Over the electronics of a small robot gripper goes a cover that the user looks at and presses. Datum: the deck it stands on, z = 0; x from the middle, y up, in mm.
- Board: front at z = 11; 59 wide from y = -40.3 to 1, 37.4 wide from there to 15.5. Display: visible area 28 square, centred on (0, -16.8), front at z = 14.5, under a flush window 31.4 × 32.4 × 1.
- Three keys, 8.8 × 4.6, at x = 0 and ±12, y = -36.7, trapped from behind.
- M8 socket at (0, 9.5): 10 mm hexagon seating from behind at z = 12.7; ring nut Ø10.5 outside. The hexagon must not turn.
- Two service switches at (±11.1, 5), reached only with a pin.
- Deck hooks 6 wide at x = ±13, facing down, outer face y = -42.6, catching at z = 10 to 12.6.
- M3 screws through the deck at (±23.5, 6).
- Ribs on the deck, 1.5 high, locate the cover from inside. Outer faces: x = ±30.65 (y = -4 to 6), y = -42.85 (x = -7 to 7), y = 19.7 (x = ±4 to ±10).
- Room on the deck: 71 × 72.
- Dry rooms, frequent handling; 1,500 a year.

This is a thin box full of openings, so it is injection moulded, in tough PC with a 2.5 mm wall. It is 66.6 mm wide, 68 mm high and 17 mm deep, with a 3 mm radius round the face.

The window lies in a recess 1.1 mm deep, and the opening behind it is 28.2 mm square, which leaves a ledge for the adhesive. The depth is the window's 1 mm and 0.1 mm for double-sided tape, so the window lies flush. In a recess only as deep as the window is thick, that tape would leave it 0.1 mm proud. Key openings have 0.15 mm of play a side and widen outward, so the mould's cavity can form them.

The socket sits in a well 13 mm across and 1.8 mm deep. That keeps the wall at 2.5 mm and gives the nut room. Two ribs beside the hexagon stop it from turning. The service holes are 1.8 mm across, too small for a finger.

The lower wall has two windows for the hooks, made by a slide. At the top, two 7.2 mm posts reach down to the deck and hold inserts, so the screws clamp post against deck and don't bend the face.

The part in CadQuery (millimetres):

```python
"""Screen cover, drawn with the deck at z = 25; x and y are the brief's."""

from math import acos, copysign, cos, radians, tan
import cadquery as cq

WALL, RIB = 2.5, 1.5
DRAFT, FINE_DRAFT = 1.5, 0.6  # degrees: openings, recess and well; ribs, posts and hook windows
PLAY = 0.15  # a side, round the window and the keys; twice that beside the hexagon
DECK_Z = 25
LIP_H = 1.5  # height of the deck's locating ribs
POST_D = 7.2
M3_INSERT = 4
INSERT_LENGTH = 4
FACE_Z = 42
COVER_BASE = [(33.3, -45.5, 6.5), (33.3, 13.3, 7), (19, 22.6, 25)]
COVER_FACE = [(32.9, -45.1, 6.1), (32.9, 12, 6.5), (18, 20.5, 27)]
COVER_EDGE_R = 3
INNER_Z = FACE_Z - WALL
COVER_SCREW = (23.5, 6)
HOOK_X, HOOK_W, HOOK_Y, HOOK_Z, HOOK_TOP = 13, 6, -42.6, 35, 37.6  # two hooks hold the lower edge; their outer face and their catch
BARB_ROOM, HOOK_ROOM = 0.25, 0.45  # in the cover's window, under the barb and over the tip
SCREEN_Y, WINDOW_W, WINDOW_H, WINDOW_R, WINDOW_T, VIEW = -16.8, 31.4, 32.4, 2.4, 1, 28.2
TAPE_T = 0.1  # double-sided tape under the window, which then lies flush
KEY_Y = -36.7
KEY_PITCH = 12
KEY_W = 8.8
KEY_H = 4.6
KEY_R = 2.1
SOCKET_Y, WELL_D, WELL = 9.5, 13, 1.8
SOCKET_HOLE_D, SOCKET_AF = 8.4, 10  # M8 socket, IEC 61076-2-104, on the board; two ribs keep its hexagon from turning
PINHOLE, PINHOLE_D = (11.1, 5), 1.8
BOARD_Z = 36


def both(*points):
    """Each point and its mirror image across the middle."""
    return [(side * x, y) for x, y in points for side in (1, -1)]


KEYS = [(k * KEY_PITCH, KEY_Y) for k in (-1, 0, 1)]


def whole(half):
    """A symmetric outline from its right half."""
    return half + [(-x, y, r) for x, y, r in reversed(half)]


def outline(corners, z=0, inset=0):
    """The wire round anticlockwise rounded corners, at height z, drawn in all round by inset."""
    points, runs = [cq.Vector(x, y, z) for x, y, _ in corners], []
    for k, point in enumerate(points):
        come, go = (point - points[k - 1]).normalized(), (points[(k + 1) % len(points)] - point).normalized()
        turn, left = acos(come.dot(go)), 1 if come.cross(go).z > 0 else -1
        inward = (go - come).normalized()
        corner = point + inward * (left * inset / cos(turn / 2))
        r = max(corners[k][2] - left * inset, 0.2) if corners[k][2] else 0
        runs.append((corner - come * (r * tan(turn / 2)), corner + inward * (r * (1 / cos(turn / 2) - 1)), corner + go * (r * tan(turn / 2))))
    edges = []
    for run, following in zip(runs, runs[1:] + runs[:1]):
        if run[0] != run[2]:
            edges.append(cq.Edge.makeThreePointArc(*run))
        edges.append(cq.Edge.makeLine(run[2], following[0]))
    return cq.Wire.assembleEdges(edges)


def loft(*sections):
    """A body with straight walls between sections."""
    return cq.Workplane(obj=cq.Solid.makeLoft(list(sections), True))


def lean(height, draft=DRAFT):
    """How far a drafted wall draws in over a height."""
    return abs(height) * tan(radians(draft))


def drafted(corners, z0, z1, draft=DRAFT, inset=0):
    """A body that narrows from z0 to z1."""
    return loft(outline(corners, z0, inset), outline(corners, z1, inset + lean(z1 - z0, draft)))


def box_corners(x, y, width, height, r):
    return [(x + i * width / 2, y + j * height / 2, r) for i, j in ((1, -1), (1, 1), (-1, 1), (-1, -1))]


def post(places, d, z0, z1, draft=FINE_DRAFT):
    """Round bosses or cored holes from their root at z0 to their end at z1, where they are d across."""
    radii = (d / 2 + lean(z1 - z0, draft), d / 2)
    cone = cq.Solid.makeCone(*(radii if z1 > z0 else radii[::-1]), abs(z1 - z0))
    return (
        cq.Workplane("XY", origin=(0, 0, min(z0, z1)))
        .pushPoints(places)
        .eachpoint(lambda place: cone.moved(place), True)
    )


def bore(places, d, z0, z1):
    """Straight holes between two heights."""
    return cq.Workplane("XY", origin=(0, 0, z0)).pushPoints(places).circle(d / 2).extrude(z1 - z0)


def insert_holes(places, d, z0, z1):
    """Cored holes for heat-set inserts, d across at the mouth z0."""
    return post(places, d - 2 * lean(z1 - z0, FINE_DRAFT), z0, z1)


def lead_in(places, d, z, way, size=0.3):
    """Chamfers the mouths of holes that open at z toward way, +1 or -1."""
    return post(places, d, z, z - way * size, draft=45)


def rib(start, end, z0, z1, thickness=RIB):
    """A drafted rib between two points, from its root at z0 to its crest at z1."""
    a, b = cq.Vector(*start), cq.Vector(*end)
    side = (b - a).normalized().cross(cq.Vector(0, 0, thickness / 2))
    return drafted([(p.x, p.y, 0) for p in (a + side, b + side, b - side, a - side)], z1, z0, -FINE_DRAFT)


def hook_window(x):
    """A window for a hook, from inside the cover's lower wall to well outside it."""
    low, high = HOOK_Z - BARB_ROOM, HOOK_TOP + HOOK_ROOM
    window = box_corners(x, (low + high) / 2, HOOK_W + 0.6, high - low, 0)
    return drafted(window, -HOOK_Y, -HOOK_Y + 2 * WALL, -FINE_DRAFT).rotate((0, 0, 0), (1, 0, 0), 90)


room = (
    loft(outline(whole(COVER_BASE), DECK_Z, WALL), outline(whole(COVER_FACE), INNER_Z, WALL - 0.1))
    .faces(">Z").edges().fillet(1)
)
cover = (
    loft(outline(whole(COVER_BASE), DECK_Z), outline(whole(COVER_FACE), FACE_Z))
    .faces(">Z").edges().fillet(COVER_EDGE_R)
    .cut(room)
)

# Window, keys, socket and pin holes
cover = cover.cut(
    drafted(box_corners(0, SCREEN_Y, WINDOW_W + 2 * PLAY, WINDOW_H + 2 * PLAY, WINDOW_R + PLAY), FACE_Z - WINDOW_T - TAPE_T, FACE_Z, -DRAFT)
).cut(drafted(box_corners(0, SCREEN_Y, VIEW, VIEW, 0.5), INNER_Z, FACE_Z, -DRAFT))
for x, y in KEYS:
    cover = cover.cut(drafted(box_corners(x, y, KEY_W + 2 * PLAY, KEY_H + 2 * PLAY, KEY_R + PLAY), INNER_Z, FACE_Z, -DRAFT))
cover = (
    cover.union(post([(0, SOCKET_Y)], WELL_D + 3, INNER_Z, INNER_Z - WELL, DRAFT))
    .cut(post([(0, SOCKET_Y)], WELL_D, FACE_Z, FACE_Z - WELL, DRAFT))
    .cut(bore([(0, SOCKET_Y)], SOCKET_HOLE_D, INNER_Z - WELL, FACE_Z - WELL))
    .cut(lead_in([(0, SOCKET_Y)], SOCKET_HOLE_D, INNER_Z - WELL, -1))
)
for x, y in both(((SOCKET_AF + RIB) / 2 + 2 * PLAY, SOCKET_Y)):
    cover = cover.union(rib((x, y - 3), (x, y + 3), INNER_Z - WELL, BOARD_Z + 0.4))
cover = cover.cut(bore(both(PINHOLE), PINHOLE_D, INNER_Z, FACE_Z))

# Bosses for the cover's screws, and windows for the hooks in its underside
cover = cover.union(post(both(COVER_SCREW), POST_D, INNER_Z, DECK_Z))
for x, y in both(COVER_SCREW):
    cover = cover.union(rib((x, y), (copysign(COVER_FACE[0][0] - 2, x), y), INNER_Z, DECK_Z + 2 * LIP_H))
cover = cover.cut(insert_holes(both(COVER_SCREW), M3_INSERT, DECK_Z, DECK_Z + INSERT_LENGTH)).cut(
    post(both(COVER_SCREW), 3.3, DECK_Z + INSERT_LENGTH, INNER_Z)
)
for x in (HOOK_X, -HOOK_X):
    cover = cover.cut(hook_window(x))

result = cover
```
